- 800 a year, four in each pallet shuttle.
- Job: keeps the edge of a 2 mm sheet deck from sagging, and holds a hose clamp. Nobody steps on the deck.
- Stands on a steel floor; the deck's underside is 124 above it.
- The clamp is 50 × 16 × 16 and stands upright on the prop's outer face, its middle 30 above the floor. Its two M4 × 25 screws are 40 apart.
- A turning shaft, 25 across, runs past the outer face. Its axis is 71 above the floor and 27 from that face.

This is a short post with almost no load, so the clamp settles its section. A strip of S355, 30 mm wide, 10 mm thick and 124 mm high, is laser-cut and welded upright on the floor.

The M4 × 25 screws pass 16 mm of clamp and reach 9 mm into the strip. At 10 mm thick it takes them in plain through threads and needs no nuts. The threads lie on the middle line, 10 and 50 mm above the floor. The clamp then ends at 55 mm, and the shaft's underside is at 58.5 mm.

The piece is the same either way up in outline, but its threads are not in the middle of its height. The welder must set them toward the floor.

The model, in CadQuery:

```python
"""Deck prop, drawn lying down: y is the height, with the top of the steel floor at y = 54, and z runs outward to the clamp's face at z = 10."""

import cadquery as cq

HEIGHT = 180
PARTITION_T = 10
FLOOR_T = 8
FRAME_Z0 = 46
FLOOR_Z = FRAME_Z0 + FLOOR_T
PROP_W = 30
SHEET = 2
CLAMP_SCREWS = 40
CLAMP_Z = 84

PROP_M4 = [(0, CLAMP_Z + s * CLAMP_SCREWS / 2) for s in (-1, 1)]

prop = (
    cq.Workplane("XY")
    .moveTo(0, (FLOOR_Z + HEIGHT - SHEET) / 2)
    .rect(PROP_W, HEIGHT - SHEET - FLOOR_Z)
    .extrude(PARTITION_T)
    .cut(cq.Workplane("XY").pushPoints(PROP_M4).circle(4 / 2).extrude(PARTITION_T))
)

result = prop
```
